The last gear of a small gearbox has to carry a car's wheel. All heights are from its lower face.

- Driver: 15-tooth pinion, module 0.5, 20°, shift +0.2, 11.25 away, with teeth up to height 3.3. This gear turns at half its speed.
- A 2 x 20 steel pin must turn with it and reach 12.4 below the face, where it runs in a bearing.
- Case: 7.2 mm bearing hole from height 3.4 to 5.5.
- Wheel: starts at height 11.1. Two discs, 4 thick together, have holes 5.6 round and 3.9 across flats. A third, 1.5 thick, has a 2.4 hole for a 2.2 x 7 tapping screw that clamps all three.
- Loads: 0.072 N m at most, and 10 N sideways at the tyre, 19.25 from the axis.
- Quantity: 200,000 a year.

Gear, bearing journal and wheel seat share one axis, so they are moulded as one piece in acetal. Half speed gives 30 teeth, with a shift of −0.2 to match the pinion. The gear is 2.8 thick, thicker than a light stage needs, because tooth force peaks here at 0.072 / 0.0075 = 9.6 N.

A 9 mm collar takes outward pull against the case. The 7 mm journal, slightly drafted, ends at height 11.1 in a full ring, against which the screw clamps the discs. Beyond it the shaft is 5.4 round and 3.7 across flats, so the flats carry the torque and the screw does not.

The shaft ends 0.4 below the top of the second disc, so discs of thin sheet are still clamped. A sideways shove bends it with 193 N mm. On about 10 mm³, beside the flats, that is 19 MPa.

The pin is pressed 7.6 into a 1.95 bore. From the other end comes a 1.7 pilot, 6 deep, and 1.1 mm of solid stays between the two.

The model, in FreeCAD:

```python
"""Output gear, standing on its lower face at z = 0. The constants for heights count from the motor's axis, 5.4 below that face."""

import math
import FreeCAD as App
import Part
from FreeCAD import Vector

SIDES = (-1, 1)  # the two flanks of a tooth
SLIGHT_DRAFT = 0.6  # on the journal
DISC_T = 1.5
GROOVE_W = 2.5
HUB_GAP = 0.4  # the shaft ends that far under the outer disc, which the screw centres, so that thin sheet is clamped too
HUB_PILOT, HUB_PILOT_DEPTH = 1.7, 6
OUTER_FACE = 10.1
CASE_WALL = 1.3
OUTER_FLOOR = OUTER_FACE - CASE_WALL
PIN_D = 2
PIN_FOOT = -7.5
PIN_EXCESS = 0.5  # ISO 2338 lets the pin be that much longer, and its bearing has room for it at the free end
AXLE_FOOT = PIN_FOOT + PIN_EXCESS
AXLE_L, AXLE_GRIP = 20, 0.05  # the steel pin: pressed to the bottom of its bore, it turns with the wheel and runs in its own bearing
MODULE, PRESSURE_ANGLE, BACKLASH = 0.5, 20, 0.1
WHEEL_TEETH = 30
PINION_SHIFT = 0.2
END_PLAY = 0.1
OUTPUT_Z = 5.4
GEAR_TOP = OUTER_FLOOR - END_PLAY
OUTPUT_T = 2.8
AXLE_DEPTH = AXLE_FOOT + AXLE_L - OUTPUT_Z
SHAFT_D, SHAFT_FLATS = 5.4, 3.7  # the wheel's seat, as on a TT gear motor
SHAFT_END = OUTER_FACE + 10
JOURNAL_D = 7  # runs in the case's bearing hole, 18 from the far end of the pin's bearing
SHAFT_SHOULDER = SHAFT_END + HUB_GAP - GROOVE_W - DISC_T  # the journal's end, a full ring against which the hub screw clamps the discs


def polar(radius, angle):
    return Vector(radius * math.cos(math.radians(angle)), radius * math.sin(math.radians(angle)), 0)


def lean(height, draft):
    return height * math.tan(math.radians(draft))


def bore(size, length, lead_in=0.3):
    """A hole up from z = 0 with a lead-in at its foot."""
    pin = Part.makeCylinder(size / 2, length)
    return pin.fuse(Part.makeCone(size / 2 + lead_in, size / 2, lead_in))


def spur(teeth, shift, addendum=1.0):
    """Involute outline; each flank is an arc through three of its points."""
    alpha, pitch = math.radians(PRESSURE_ANGLE), MODULE * teeth / 2
    base, root, tip = pitch * math.cos(alpha), pitch + MODULE * (shift - 1.25), pitch + MODULE * (shift + addendum)
    thick = MODULE * (math.pi / 2 + 2 * shift * math.tan(alpha)) - BACKLASH / 2
    foot = max(base, root)

    def flank(radius, tooth, side):
        roll = math.acos(min(1, base / radius))
        half = thick / (2 * pitch) + math.tan(alpha) - alpha - math.tan(roll) + roll
        return polar(radius, 360 * tooth / teeth + side * math.degrees(half))

    edges = []
    for k in range(teeth):
        rising, falling = [], []
        for side, edge_list in zip(SIDES, (rising, falling)):
            edge_list.append(Part.Arc(*[flank(r, k, side) for r in (foot, (2 * foot + tip) / 3, tip)]).toShape())
            if root < foot:
                edge_list.append(Part.LineSegment(flank(root, k, side), flank(foot, k, side)).toShape())
        edges.extend(reversed(rising))
        edges.append(Part.LineSegment(flank(tip, k, -1), flank(tip, k, 1)).toShape())
        edges.extend(falling)
        edges.append(Part.LineSegment(flank(root, k, 1), flank(root, k + 1, -1)).toShape())
    return Part.Face(Part.Wire(edges))


def two_flats(length):
    section = Part.makeBox(SHAFT_FLATS, 2 * SHAFT_D, length, Vector(-SHAFT_FLATS / 2, -SHAFT_D, 0))
    return Part.makeCylinder(SHAFT_D / 2, length).common(section)


collar, shoulder, end = GEAR_TOP - OUTPUT_Z, SHAFT_SHOULDER - OUTPUT_Z, SHAFT_END - OUTPUT_Z
gear = spur(WHEEL_TEETH, -PINION_SHIFT).extrude(Vector(0, 0, OUTPUT_T))
gear = gear.fuse(Part.makeCylinder(JOURNAL_D / 2 + 1, collar))  # thrust collar
journal = Part.makeCone(
    JOURNAL_D / 2, JOURNAL_D / 2 - lean(shoulder - collar, SLIGHT_DRAFT), shoulder - collar, Vector(0, 0, collar)
)
gear = gear.fuse(journal)
gear = gear.fuse(two_flats(end - shoulder).translated(Vector(0, 0, shoulder))).removeSplitter()
gear = gear.makeChamfer(0.3, [e for e in gear.Edges if abs(e.CenterOfMass.z - end) < 1e-4])
gear = gear.cut(bore(PIN_D - AXLE_GRIP, AXLE_DEPTH))
pilot = bore(HUB_PILOT, HUB_PILOT_DEPTH).rotated(Vector(0, 0, 0), Vector(1, 0, 0), 180)
gear = gear.cut(pilot.translated(Vector(0, 0, end)))

result = gear.removeSplitter()
Part.show(result)
```
